A vacuum hose joins the left tube of a folding handle through a bought swivel fitting. I need the port that holds the swivel.

The handle tube is 21.3 mm in diameter and has a 10 mm air hole in its side. From there the port must point inboard, turned 20 degrees to the rear and 15 degrees above square to the tube. The swivel has a G3/8 male thread 8 mm long and a 22 mm hexagon, and it reaches 42 mm beyond your part. Its tip must stay within 75 mm of the tube's axis so the hose can arch freely. People will catch the hose with a knee now and then. It must be airtight at 0.8 bar of vacuum. Thirty a year.

With 42 mm taken by the swivel, the port's face may lie at most 33 mm from the tube's axis. I put it at 26 mm, so the tip is at 68 mm.

The part is a 22 mm length of 21.3 x 3.2 mm pipe in S355. Its 14.9 mm bore is just under the G3/8 core size, so it taps without a large drilling cut, and 2.3 mm of wall stays outside the thread. The thread is 11 mm deep for the swivel's 8. On the port's short upper side it ends only 1 mm from the welded joint, so run the tap through again after welding. A parallel G thread doesn't seal by itself: the swivel goes in with locking thread sealant.

A hole saw of the tube's own diameter notches the foot, tilted 15 degrees, so the weld runs round a close joint and gives the port its upward angle. The turn to the rear is set by where the piece is placed round the tube.

The part in OpenSCAD (millimetres):

```openscad
// Swivel socket. z runs out along the port, from 4 mm off the handle tube's axis; x points up the tube, 15 degrees off its line.

$fn = 96;
eps = 0.01;

// G3/8
G38_D = 16.662;
G38_CORE = 15.25;

PIPE_D = 21.3;
HEAVY_PIPE_WALL = 3.2;
TAIL_L = 30;
SWIVEL_L = 12;
INLET_REACH = 68;
INLET_RISE = 15;

SADDLE = 4;  // a notched tube ends this far short of the other's centre line
SOCKET_L = INLET_REACH - TAIL_L - SWIVEL_L - SADDLE;
CORE_DEPTH = 14;
TAP_DEPTH = 11;

// A drilled hole up along z, with the drill's point.
module drill(d, depth) {
    rotate_extrude()
        polygon([[0, -1], [d / 2, -1], [d / 2, depth], [0, depth + 0.3 * d]]);
}

// Threads are plain, at the major diameter.
module tapped(d, core, depth, tap_depth) {
    drill(core, depth);
    translate([0, 0, -1])
        cylinder(d = d, h = tap_depth + 1);
}

// The saddle that a hole saw leaves where a tube meets another.
module notch(d) {
    translate([0, 0, -SADDLE])
        rotate([0, 90 - INLET_RISE, 0])
            cylinder(d = d, h = 32, center = true);
}

module pipe(d, wall, length) {
    difference() {
        cylinder(d = d, h = length);
        translate([0, 0, -eps])
            cylinder(d = d - 2 * wall, h = length + 2 * eps);
    }
}

difference() {
    pipe(PIPE_D, HEAVY_PIPE_WALL, SOCKET_L);
    translate([0, 0, SOCKET_L])
        rotate([180, 0, 0])
            tapped(G38_D, G38_CORE, CORE_DEPTH, TAP_DEPTH);
    notch(PIPE_D);
}
```
